For service, the drive unit of a factory vehicle is hoisted by a single M8 eye bolt. This part anchors the eye on the unit's top plate.

- The eye bolt has a 13 mm threaded shank and a collar of 20 mm, which must seat flat.
- The top plate is 6 mm steel. It has a 9 mm clearance hole under the eye and four M5 threads on a 48 mm circle round it.
- A removable deck sheet, 2 mm thick, lies on the plate with a 74 mm round opening about the eye. The sheet must lift off past this part.
- Load: 1,400 N straight up, the eye's full rating.
- People reach over the deck, so no screw heads or sharp edges may stand out.
- Yearly need: 40.

The eye's shank is 13 mm long, but the top plate alone offers only 6 mm of thread. A round boss of S235, 10 mm thick, gives 10 mm of M8 thread and a flat seat for the collar. The shank's last 3 mm run into the plate's clearance hole.

It is turned from bar to 66 mm, which leaves 4 mm all round in the deck sheet's opening. That diameter also holds the four countersinks: they reach 29.6 mm from the centre, inside the 31 mm where the edge chamfer begins.

Four countersunk M5 screws fix it, with their heads flush. Each carries 350 N, about 25 MPa in its stress area of 14.2 mm². The upper edge has a 2 mm chamfer for hands. The holes are drilled in a jig, and the boss is zinc plated.

The model, in build123d:

```python
"""Eye boss."""

from math import cos, radians, sin
from build123d import *

CLEAR = {3: 3.4, 4: 4.5, 5: 5.5, 6: 6.6, 8: 9, 10: 11}
SINK = {3: 7.2, 5: 11.2}  # countersinks


def polar(d, count, start=0):
    """Points on a bolt circle."""
    return [(d / 2 * cos(radians(start + k * 360 / count)), d / 2 * sin(radians(start + k * 360 / count))) for k in range(count)]


BOSS_D = 66
BOSS_H = 10
BOSS_SCREWS = polar(48, 4, 45)


def outline(points, plane=Plane.XY):
    with BuildSketch(plane) as sketch:
        Polygon(*points, align=None)
    return sketch.sketch


def turned(points):
    """Revolves a half section of (radius, z) about z."""
    revolve(outline(points, Plane.XZ), Axis.Z)


r = BOSS_D / 2
with BuildPart() as part:
    turned([(4, 0), (r - 0.5, 0), (r, 0.5), (r, BOSS_H - 2), (r - 2, BOSS_H), (4, BOSS_H)])
    with Locations(Plane.XY.offset(BOSS_H)), Locations(*BOSS_SCREWS):
        CounterSinkHole(CLEAR[5] / 2, SINK[5] / 2, counter_sink_angle=90)

result = part.part
```
